- Closes the lower end of a mower's height adjuster and guides the motor cup that screws up and down through it.
- Datum: top of the tub's collar, on the cup's axis, z up.
- Collar: 73 mm outside, holding the cup's wiper; the tub's floor lies at z −3.6.
- Cup: barrel 60 mm across. At the lowest setting its 62 mm shoulder lands at z 3.
- Drum above: lower face at z 3, 78 mm inside. Two ears, 47 mm from the axis on opposite sides, have their undersides at z 7.4 and holes of 3.9 mm.
- Three thread inserts, 120° apart and midway between ears at one of them, end in tongues between radii 35 and 37.5, 14 mm wide, reaching down to z 0.5.
- Load: a hand turning on past the lowest setting with 3 N·m presses the cup down with up to 420 N.
- Dry side of the wiper, but damp. 15,000 a year.

Acetal slides well on the cup and hardly swells in damp, so the bore can be close: 60.3 mm round a 60 mm barrel. The wiper works only if the cup runs true to it, so the ring is centred on the collar that holds the wiper. A skirt of 73.5 mm drops over the collar with 0.25 mm a side and ends 0.4 mm above the floor, so the floor never lifts the ring.

The plate is 3 mm thick and fills the gap between collar and drum. Its upper face is the cup's bottom stop. Three slots, 0.06 mm larger than the tongues all round, hold the inserts in place.

Two ears carry posts that rise to the drum's ears, cored for 3.5 mm thread-forming screws. The plate lies on the collar, which bears the cup's 420 N. Slots, holes and skirt all lie in one line of draw, so the mould needs no slides.

The model, in FreeCAD:

```python
"""Guide ring. z runs up from the lawn here, so the brief's datum, the top of the collar, lies at COLLAR_Z."""

import FreeCAD as App
import Part
from FreeCAD import Vector
from math import radians, sqrt, tan

WALL = 3
DRAFT = tan(radians(0.7))
BOSS = 7.5
PILOT = 2.9
FLOOR_Z = 93
INSIDE_Z = FLOOR_Z + WALL
BARREL_R = 30
COLLAR_R = 36.5
COLLAR_Z = 99.6
INSERT_R0 = 35
INSERT_R1 = 37.5
TENON_SPAN = 14
DRUM_Z0 = 102.6
DRUM_R = 38.3
DRUM_EAR_R = 47
DRUM_EAR_Z = 107

Z_AXIS = Vector(0, 0, 1)


def profile(*corners):
    """A half section (r, z), to be revolved about z."""
    points = [Vector(r, 0, z) for r, z in corners]
    return Part.Face(Part.makePolygon(points + points[:1]))


def post(d, z0, z1, draft=DRAFT):
    """A round boss or core pin, d across at its tip z1 and growing toward its root z0."""
    root, tip = d / 2 + abs(z1 - z0) * draft, d / 2
    if z0 < z1:
        return Part.makeCone(root, tip, z1 - z0, Vector(0, 0, z0))
    return Part.makeCone(tip, root, z0 - z1, Vector(0, 0, z1))


def pilot(mouth, floor):
    """The cored hole for a thread-forming screw."""
    return post(PILOT - 2 * DRAFT * abs(floor - mouth), mouth, floor)


def oblong(x0, x1, y0, y1, radius, z):
    """A rectangular wire with rounded corners at height z."""
    r = radius
    k = r * (1 - sqrt(0.5))
    edges = [
        Part.LineSegment(Vector(x0 + r, y0, z), Vector(x1 - r, y0, z)),
        Part.Arc(Vector(x1 - r, y0, z), Vector(x1 - k, y0 + k, z), Vector(x1, y0 + r, z)),
        Part.LineSegment(Vector(x1, y0 + r, z), Vector(x1, y1 - r, z)),
        Part.Arc(Vector(x1, y1 - r, z), Vector(x1 - k, y1 - k, z), Vector(x1 - r, y1, z)),
        Part.LineSegment(Vector(x1 - r, y1, z), Vector(x0 + r, y1, z)),
        Part.Arc(Vector(x0 + r, y1, z), Vector(x0 + k, y1 - k, z), Vector(x0, y1 - r, z)),
        Part.LineSegment(Vector(x0, y1 - r, z), Vector(x0, y0 + r, z)),
        Part.Arc(Vector(x0, y0 + r, z), Vector(x0 + k, y0 + k, z), Vector(x0 + r, y0, z)),
    ]
    return Part.Wire([edge.toShape() for edge in edges])


def ear(z0, z1, inset):
    """A screw ear on +x, its edges moved in by inset at the top."""
    sections = [oblong(DRUM_R - 1 + off, DRUM_EAR_R + 4.5 - off, -4.5 + off, 4.5 - off, 4 - off, z)
                for z, off in ((z0, 0), (z1, inset))]
    return Part.makeLoft(sections, True, True)


def sector(corners, span):
    """A half section swung by span to each side of +x."""
    return profile(*corners).rotated(Vector(), Z_AXIS, -span).revolve(Vector(), Z_AXIS, 2 * span)


def turns(shape, count, start=0.0):
    return [shape.rotated(Vector(), Z_AXIS, start + k * 360 / count) for k in range(count)]


SIDES = (-1, 1)
RING_SCREWS = [Vector(0, side * DRUM_EAR_R, 0) for side in SIDES]


def tenon(z0, z1, play):
    """A slot for an insert's back, with play around it."""
    inner, outer = INSERT_R0 - play, INSERT_R1 + play
    section = [(inner, z0), (outer, z0), (outer, z1), (inner, z1)]
    width = TENON_SPAN + 2 * play
    # The box stands past the slot's top and bottom, and only trims its ends
    return sector(section, 30).common(Part.makeBox(20, width, z1 - z0 + 2, Vector(20, -width / 2, z0 - 1)))


def make_guide_ring():
    # The skirt is piloted on the tub's collar, which holds the wiper, and stays clear of the floor
    ring = profile(
        (BARREL_R + 0.15, COLLAR_Z), (COLLAR_R + 0.25, COLLAR_Z), (COLLAR_R + 0.3, INSIDE_Z + 1),
        (COLLAR_R + 0.8, INSIDE_Z + 0.4), (COLLAR_R + 2.5, INSIDE_Z + 0.4), (COLLAR_R + 2.6, COLLAR_Z),
        (42, COLLAR_Z), (41.9, DRUM_Z0), (BARREL_R + 0.45, DRUM_Z0), (BARREL_R + 0.15, DRUM_Z0 - 0.3),
    ).revolve(Vector(), Z_AXIS, 360)
    ring = ring.fuse(turns(ear(COLLAR_Z, DRUM_Z0, 0.1), 2, 90)).removeSplitter()
    ring = ring.fuse([post(BOSS, DRUM_Z0 - 1, DRUM_EAR_Z).translated(p) for p in RING_SCREWS]).removeSplitter()
    ring = ring.cut([pilot(DRUM_EAR_Z + 1, COLLAR_Z).translated(p) for p in RING_SCREWS])
    ring = ring.cut(turns(tenon(COLLAR_Z, DRUM_Z0 + 1, 0.06), 3, 60))
    return ring.removeSplitter()


result = make_guide_ring()
Part.show(result)
```
